Background: at the lower end of a drone's landing strut, this block joins the sliding rod to the wheel fork.

- Datum: the rod's axis, at the block's mid-height.
- Rod: ends in a spigot 36 mm across and 24 mm tall, under a 40 mm shoulder whose edge is chamfered to 39 mm. It is free to turn in the strut.
- Fork: two 8 mm plates whose inner faces are 58 mm apart. They reach 27 mm fore and aft of the axis. Each has two M8 x 20 screws at datum height, 17 mm fore and aft of the axis.
- Anti-twist link: 32 mm wide over its bushes, boss radius 11 mm, on a 10 mm pin 48 mm behind the axis. It swings up and down; with the strut at full length, its far pin is 164 mm above the datum and 93 mm behind the axis. The pin's screw has 50 mm of grip.
- Loads: 7.9 kN upward on landing, and 95 N m of twist.
- The block must come off the rod for seal changes, and go back at exactly the same angle.
- Grit, salt and water. Eight a year.

Seal changes decide how it grips the rod. A 36 mm bore with a 2 mm slit is pinched by one M8 screw, 34 mm from the axis, so the block comes off without force. A 6 mm dowel across the bore sets the angle. The rod can turn in its strut, so the dowel hardly feels the twist; even all 95 N m would shear it with only 2.6 kN / 28 mm² = 93 MPa.

The block is milled from 7075-T6, since it has features on every side, and hard-anodised, since the bare alloy pits in salt water. It is 58 mm wide, to fit between the fork plates, and 24 mm tall, like the spigot. Landing load comes down on the rod's shoulder: 7.9 kN on about 128 mm² is 62 MPa.

The link's slot is 32.25 mm wide, which leaves 0.25 mm of side play. Its floor is 13.6 mm from the pin, so the 11 mm boss swings clear. The ears on either side are 8.9 mm thick and 50 mm over all, to suit the pin. They hand the twist to the link, whose far pin pushes back sideways with 95 N m / 93 mm = 1.0 kN. That push bends one ear with 44 MPa. Acting 164 mm up, it also loads one ear upward and the other downward with 4.1 kN, which adds 4.1 kN × 13.6 mm / 852 mm³ = 65 MPa. Together that is about 110 MPa, where 7075-T6 yields near 500.

The model, in CadQuery:

```python
"""Crown. Pinched onto the rod's spigot, and clocked by a dowel that is driven out from the other side. It comes off for new seals."""

import cadquery as cq

LEAD_IN = 0.4  # chamfer at both ends of a seat
PIN = 10
SLIDER_SPIGOT = 36
CROWN_T = 24
CROWN_SIZE = (58, 54)
CROWN_EAR, CROWN_SLIT, CROWN_PINCH = 42, 2, 34  # end of the crown's clamp, its slit, and y of its M8 screw
FORK_SCREWS = 34
LINK_BOSS = 11
LINK_Y = -48
LINK_W = 30
LINK_FORK = 50
LINK_BUSH, LINK_PLAY = (12, 18, 1, 6), 0.25  # seat, flange, its thickness and the length under it; side play of each of the three joints
DOWEL = (6, 55)


def clear(thread, wide=False):
    """The clearance hole for a screw; wide for the pinch screw, as the clamp's two sides lean together."""
    return {8: 9, 12: 13}[thread] if wide else {3: 3.4, 4: 4.5, 5: 5.5, 6: 6.6, 8: 8.2, 12: 12.2}[thread]


# y of the pin, boss radius of the link in it, width of the slot, and over the ears
ROOT_FORK = (LINK_Y, LINK_BOSS, LINK_W + 2 * LINK_BUSH[2] + LINK_PLAY, LINK_FORK)


def crown_blank():
    (wide, long), (y, boss, slot, fork) = CROWN_SIZE, ROOT_FORK
    hollow_y = (fork - wide - long) / 2
    slot_y = y + boss + 2.6
    side = [
        (wide / 2, CROWN_EAR),
        (wide / 2, -long / 2),
        (fork / 2, hollow_y),
        (fork / 2, y - boss),
        (slot / 2, y - boss),
        (slot / 2, slot_y),
    ]
    return (
        cq.Workplane("XY")
        .polyline(side + [(-px, py) for px, py in side[::-1]])
        .close()
        .moveTo(0, 0)
        .circle(SLIDER_SPIGOT / 2)
        .extrude(CROWN_T / 2, both=True)
        .edges("|Z")
        .filter(lambda e: abs(e.Center().y - hollow_y) < 1e-3)
        .fillet(4.5)
        .edges("|Z")
        .filter(lambda e: abs(e.Center().y - slot_y) < 1e-3)
        .fillet(4.2)
        .edges("%CIRCLE")
        .filter(lambda e: e.IsClosed())
        .chamfer(LEAD_IN)
    )


def cross_holes(d, *ys):
    """Cutters for holes right across the crown, at these y."""
    return cq.Workplane("YZ").pushPoints([(y, 0) for y in ys]).circle(d / 2).extrude(CROWN_SIZE[0], both=True)


crown = (
    crown_blank()
    .cut(cross_holes(PIN, LINK_Y))
    .cut(cross_holes(DOWEL[0], 0))
    .cut(cross_holes(8, CROWN_PINCH, -FORK_SCREWS / 2, FORK_SCREWS / 2))  # M8
    .cut(cq.Workplane("YZ").center(CROWN_PINCH, 0).circle(clear(8, wide=True) / 2).extrude(CROWN_SIZE[0]))
    .cut(cq.Workplane("XY").box(CROWN_SLIT, CROWN_EAR, CROWN_T, centered=(True, False, True)))
)

result = crown
```
